This is the hard inner part of the palm-side grip on a pair of hand shears. Dimensions run from the handle pivot, x forward, y outward, z from the middle plane.

It goes on from the rear over a folded steel shank that ends at x = -160. The shank is 14.6 mm wide at x = -64 and 12.9 mm at its end. Its back falls from y = 16.2 to 15.4 and its corner radii from 4.6 to 3.8 mm. Its open edge runs from y = 3 at x = -68 to 8.8 at -104 and 9.3 at the end. Three barbs stand 0.4 mm above the back, 5 mm long, with their steps at x = -124, -136 and -148, facing forward.

A soft pad will cover the palm's side, outward of about y = 14, from x = -162 to the front guard. Stay above y = 0.5, where the other grip closes. A latch parks against the front end at z = 8.0 to 9.5.

The palm presses with 300 N at x = -120 and must not slide forward. Gloves, oil and rain are normal. Yearly need: 200,000.

The grip has to stay on a tapered shank and give a soft pad a firm base. I mould it in polypropylene, which stands oil and water and can flex over the barbs. The mould parts on the middle plane, and one core forms the pocket; the shank's taper lets it draw.

The pocket is 0.1 mm smaller than the shank on each side, with a flared mouth to start it. Three windows across the back drop over the barbs, whose steps then resist a pull to the rear.

The wall is 1.1 mm under the pad and about 2 mm at the sides. The butt is closed, 5.5 mm thick behind the pocket. At the front the sleeve forms the forward skin of a guard that rises to y = 31. An 11 mm hole in the guard avoids a thick lump of plastic and keys the pad. It runs outward, across the way the mould opens, so the mould also needs a slide that draws outward to form it. The mouth is 18 mm thick, so its side stands in the latch's path.

The model, in CadQuery:

```python
"""The palm grip's hard sleeve. While its pad is moulded on, a smooth mandrel fills the pocket."""

import cadquery as cq
from math import atan2, copysign, cos, hypot, pi, radians, sin, tan

TAIL_Y = 13.5  # tail screws from the centre line, at 0 degrees
HANDLE_ARM = 31.5
BACK_R = 4.6
OUTER_HALF = 7.3  # half width over the walls
BACK_ANGLE, BACK_OUT, BACK_END = 15, 10.5, 7  # the back's slope, and its end, out from and ahead of the tail screw
SHANK_Y = 16.2
KINK_R = 15
SHANK_TAPER = 0.5
WALL_EDGE = (-68, 3)  # the last corner of the walls' edge
WAIST = (-104, 8.8)  # where the walls' edge turns to follow the shank's taper
BARBS_X = (-124, -136, -148)
BARB_L = 5
PALM_ROWS = [(-72.3, 1.5, -64.6, 18, 9), (-73, 1.3, -65, 22.5, 9.2), (-74, 1.3, -67, 28.4, 9.3), (-75.2, 1.4, -70.3, 31.4, 9.3), (-76.5, 1.6, -73.3, 30.4, 9.3), (-78.5, 2, -76.5, 25.7, 9.3),
             (-81.5, 2.7, -80.5, 21.3, 9.2), (-87, 3.8, -87, 20.3, 9.2), (-97, 5.3, -97, 21.2, 9.1), (-110, 6.4, -110, 21.9, 9), (-125, 6.1, -125, 21.1, 8.8), (-139, 5.4, -139, 20.1, 8.7),
             (-150, 5.3, -150, 20.1, 8.7), (-157, 5.3, -157, 21.1, 8.7), (-161.5, 5.8, -161.5, 22.8, 8.3), (-164.2, 7.4, -164.2, 21.6, 6.9), (-165.8, 9.9, -165.8, 19.1, 4.6), (-166.5, 13, -166.5, 16, 1.5)]
ROUND_SIDE, FULL_SIDE = 2.2, 4.5  # powers of the section's oval, toward the hand and toward the other grip
PALM_SEAM = [(-162.4, 40, 0), (-162.4, 13.9, 7), (-138, 13.7, 300), (-112, 14.9, 200), (-76.3, 11.6, 11), (-69.6, 40, 0)]
SEAM_DRAFT, UNDER_PAD = 1.5, 1.1  # the seam's draft, and the sleeve's wall under the pad
KEY_AT, KEY_D = (-76.2, 14.5), 11  # cores out the palm grip's guard and keys its pad
POCKET_END, GRIP_TIGHT = -161, 0.1  # the pocket is so much smaller than the shank on each side
WINDOW_PLAY, WINDOW_DEEP = 0.3, 0.6  # the barbs snap into windows of the sleeve, and sink into the soft pad that fills them
LEAD_X, LEAD_ANGLE = -73, 2  # the pocket's mouth is flared


def polar(r, angle):
    return cq.Vector(r * cos(radians(angle)), r * sin(radians(angle)))


HANDLE_TAIL = cq.Vector(-HANDLE_ARM, TAIL_Y)
BACK_TIP = HANDLE_TAIL + polar(BACK_END, BACK_ANGLE) + polar(BACK_OUT, BACK_ANGLE + 90)
KINK = BACK_TIP - polar((BACK_TIP.y - SHANK_Y) / sin(radians(BACK_ANGLE)), BACK_ANGLE)
KINK_RUN = KINK_R * tan(radians(BACK_ANGLE / 2))


def outline(corners, grow=0):
    """A wire round counterclockwise corners of (x, y, radius), or the one that lies grow outside it. The first corner is sharp."""
    points = [cq.Vector(x, y) for x, y, _ in corners]
    ways = [(b - a).normalized() for a, b in zip(points, points[1:] + points[:1])]
    path = cq.Workplane("XY")
    for i, (point, after) in enumerate(zip(points, ways)):
        before, r = ways[i - 1], corners[i][2]
        corner = point + (before + after).cross(cq.Vector(0, 0, 1)) * (grow / (1 + before.dot(after)))
        if i == 0:
            path = path.moveTo(corner.x, corner.y)
        elif r == 0:
            path = path.lineTo(corner.x, corner.y)
        else:
            turn = atan2(before.cross(after).z, before.dot(after))
            run = (r + copysign(grow, turn)) * abs(tan(turn / 2))
            start, end = corner - before * run, corner + after * run
            path = path.lineTo(start.x, start.y).tangentArcPoint((end.x, end.y), relative=False)
    return path.close().val()


def between(rows):
    """The rows, with two more on a smooth curve between each pair."""
    ends = [[2 * a - b for a, b in zip(rows[0], rows[1])], *rows, [2 * a - b for a, b in zip(rows[-1], rows[-2])]]
    blend = lambda a, b, c, d, t: b + t * (c - a + t * (2 * a - 5 * b + 4 * c - d + t * (3 * (b - c) + d - a))) / 2
    return [[blend(*v, k / 3) for v in zip(*ends[i:i + 4])] for i in range(len(rows) - 1) for k in range(3)] + [rows[-1]]


def shank_edge(x):
    """The shank's inner edge at x, behind its waist."""
    return x, WAIST[1] + (WAIST[0] - x) * tan(radians(SHANK_TAPER))


def shank_back(x):
    return SHANK_Y - (KINK.x - KINK_RUN - x) * tan(radians(SHANK_TAPER))


def channel(x, inset=0, depth=45):
    """The section at x that the tapered shank's outer skin encloses, or with inset the one so far inside it."""
    inset += SHANK_Y - shank_back(x)
    return (
        cq.Sketch()
        .rect(depth - 2 * inset, 2 * (OUTER_HALF - inset))
        .vertices()
        .fillet(BACK_R - inset)
        .moved(cq.Location((SHANK_Y - depth / 2, 0, x)))
    )


def grip_body(rows):
    """The upper half of a grip's outer form: full on its inner side, round toward the hand."""
    x0, y0, x1, y1, half = rows[0]
    low, high = (2 * x0 - x1, 2 * y0 - y1), (2 * x1 - x0, 2 * y1 - y0)
    behind_mouth = cq.Workplane("XY").polyline([low, high, (-180, high[1]), (-180, low[1])]).close().extrude(20)
    sections = []
    for x0, y0, x1, y1, half in between([(x0 + 1.5, y0, x1 + 1.5, y1 - 2, half - 0.5), *rows]):
        inner, across = cq.Vector(x0, y0), cq.Vector(x1 - x0, y1 - y0)
        widest = 9 / hypot(across.Length, 11)
        points = []
        for k in range(16):
            c, s = cos((k + 9.5) * pi / 8), sin((k + 9.5) * pi / 8)
            power, reach = (ROUND_SIDE, 1 - widest) if c > 0 else (FULL_SIDE, widest)
            r = (abs(c) ** power + abs(s) ** power) ** (-1 / power)
            points.append(inner + across * (widest + reach * r * c) + cq.Vector(0, 0, half * r * s))
        way = (points[1] - points[-1]) * 0.5
        spline = cq.Edge.makeSpline(points + points[:1], tangents=[way, way], parameters=list(range(17)), scale=False)
        sections.append(cq.Wire.assembleEdges([spline]))
    return cq.Workplane(obj=cq.Solid.makeLoft(sections)).intersect(behind_mouth)


def pocket(grow=0):
    """The room for the shank, which grips it all round; grown, the sleeve under the pad."""
    inset, lead = GRIP_TIGHT - grow, 12
    floor = [(-55, 0.7), WALL_EDGE, WAIST, shank_edge(POCKET_END), (POCKET_END, 30), (-55, 30)]
    if grow:
        sections = [channel(POCKET_END, inset), channel(LEAD_X + lead, inset)]
    else:
        flare = lead * (tan(radians(LEAD_ANGLE)) - tan(radians(SHANK_TAPER)))
        sections = [channel(POCKET_END, inset), channel(LEAD_X, inset), channel(LEAD_X + lead, inset - flare)]
    room = cq.Workplane("YZ").placeSketch(*sections).loft(ruled=True)
    return room.intersect(
        cq.Workplane("XY").polyline([(x, y + inset) for x, y in floor]).close().extrude(10, both=True)
    )


def key():
    """The tapered hole in the palm grip's guard."""
    r, length = KEY_D / 2, 20
    return (
        cq.Workplane("XY", origin=(*KEY_AT, 0))
        .polyline([(0, 0), (r, 0), (r + length * tan(radians(1)), length), (0, length)])
        .close()
        .revolve(360, (0, 0, 0), (0, 1, 0))
    )


def windows():
    """The notches across the sleeve's back that catch the barbs. The pad fills them flush with the pocket."""
    length, width = BARB_L + 2 * WINDOW_PLAY, 4
    spread = 2 * OUTER_HALF * tan(radians(SEAM_DRAFT))
    notch = (
        cq.Workplane("XY")
        .rect(length, width)
        .workplane(offset=OUTER_HALF)
        .rect(length + spread, width + spread)
        .loft(ruled=True)
    )
    first, *others = [
        notch.translate((x - BARB_L / 2, shank_back(x) - WINDOW_DEEP + width / 2, 0)) for x in BARBS_X
    ]
    for other in others:
        first = first.union(other)
    return first


def pad_room():
    """Where the soft pad may lie: beyond its seam and outside the sleeve round the shank."""
    height = 10
    top = outline(PALM_SEAM, height * tan(radians(SEAM_DRAFT))).moved(cq.Location((0, 0, height)))
    room = cq.Workplane(obj=cq.Solid.makeLoft([outline(PALM_SEAM), top], True))
    return room.union(key()).cut(pocket(UNDER_PAD)).union(windows())


sleeve = grip_body(PALM_ROWS).cut(pad_room()).cut(pocket())

result = sleeve.mirror("XY", union=True)
```
